A kettle needs a lid that sits down on a steel ring and stays centred while the kettle is tipped. Taking the ring's flat top as datum, the ring has a bore of 107 mm and is 121.6 mm across; a knob with a foot of 21.3 mm stands on the lid's middle, fixed through it by a 6 mm insert with a 12 mm soft washer inside; and a spring clip hung from the same screw has two opposite legs, 12 mm wide, that reach 15 mm down and must spring out through the lid to a diameter of 108.5 mm, under the ring. Steam pushes up with 1.2 kPa, a hand pulls the knob with up to 23 N and presses it down with up to 26 N, the lid has to match a white enamelled vessel, and we make 30,000 a year.

To match the vessel it is enamelled low-carbon steel. At 0.6 mm it is light, and the domed top, with a radius of 92 mm, keeps it from drumming under the steam.

Dome, seat and plug are one pressing. It is drawn as a cup and then necked in on the spinning lathe, so nothing has to be crimped on the enamel afterwards. The rolled edge is 119.4 mm across, just inside the ring's.

The plug is 106 mm, or 106.3 mm enamelled, so it has 0.7 mm of play in the ring. Below a short land it cones to 97 mm at 15 mm depth, which leads it in without jamming.

Two notches 14 mm wide let the clip's legs out. They end at a diameter of 111 mm, so the seat outside them stays unbroken.

The top is pressed flat over 24 mm for the knob's foot, with a 6.6 mm hole for the insert.

The part in CadQuery (millimetres):

```python
"""Lid. One pressing: dome, rolled edge, flat seat and plug."""

from math import atan2, cos, sin, sqrt, tan
import cadquery as cq

LID_D, LID_H, DOME_R, CURL_R = 119.4, 24, 92, 1.9
LID_WALL, LID_HOLE = 0.6, 6.6
CURL_X = LID_D / 2 - CURL_R
PLUG_D, PLUG_LAND, PLUG_END_D, PLUG_H, PLUG_R = 106, 3, 97, 15, 1  # necked in under the seat, and coned to lead in
GAP_W, GAP_SPAN, GAP_R = 14, 111, 2  # a notch in the plug for each leg of the grip; the seat stays whole


def dome(inset=0):
    """The lid's form, so far inside its outer skin."""
    dome_z = CURL_R - sqrt((DOME_R - CURL_R) ** 2 - CURL_X**2)
    dome_r = DOME_R - inset
    top = LID_H - inset
    top_x = sqrt(dome_r**2 - (top - dome_z) ** 2)
    k = dome_r / (DOME_R - CURL_R)  # from the curl's centre out to where it meets the dome
    neck = PLUG_D / 2 - inset
    seat_r = PLUG_R + inset
    lean = atan2((PLUG_D - PLUG_END_D) / 2, PLUG_H - PLUG_LAND)
    t = (CURL_R - inset) * tan(lean / 2)
    return (
        cq.Workplane("XZ")
        .moveTo(0, -PLUG_H)
        .lineTo(PLUG_END_D / 2 - inset, -PLUG_H)
        .lineTo(neck - t * sin(lean), -PLUG_LAND - t * cos(lean))
        .tangentArcPoint((neck, -PLUG_LAND + t), relative=False)
        .lineTo(neck, inset - seat_r)
        .tangentArcPoint((neck + seat_r, inset), relative=False)
        .lineTo(CURL_X, inset)
        .tangentArcPoint((CURL_X * k, dome_z + (CURL_R - dome_z) * k), relative=False)
        .tangentArcPoint((top_x, top), relative=False)
        .lineTo(0, top)
        .close()
        .revolve(360, (0, 0), (0, 1))
    )


gap = (
    cq.Workplane("XY", origin=(0, 0, CURL_R))
    .rect(GAP_SPAN, GAP_W)
    .extrude(-CURL_R - PLUG_H)
    .edges("|Z")
    .fillet(GAP_R)
)

lid = dome().cut(dome(LID_WALL)).faces(">Z").workplane(origin=(0, 0, LID_H)).hole(LID_HOLE).cut(gap)

result = lid
```
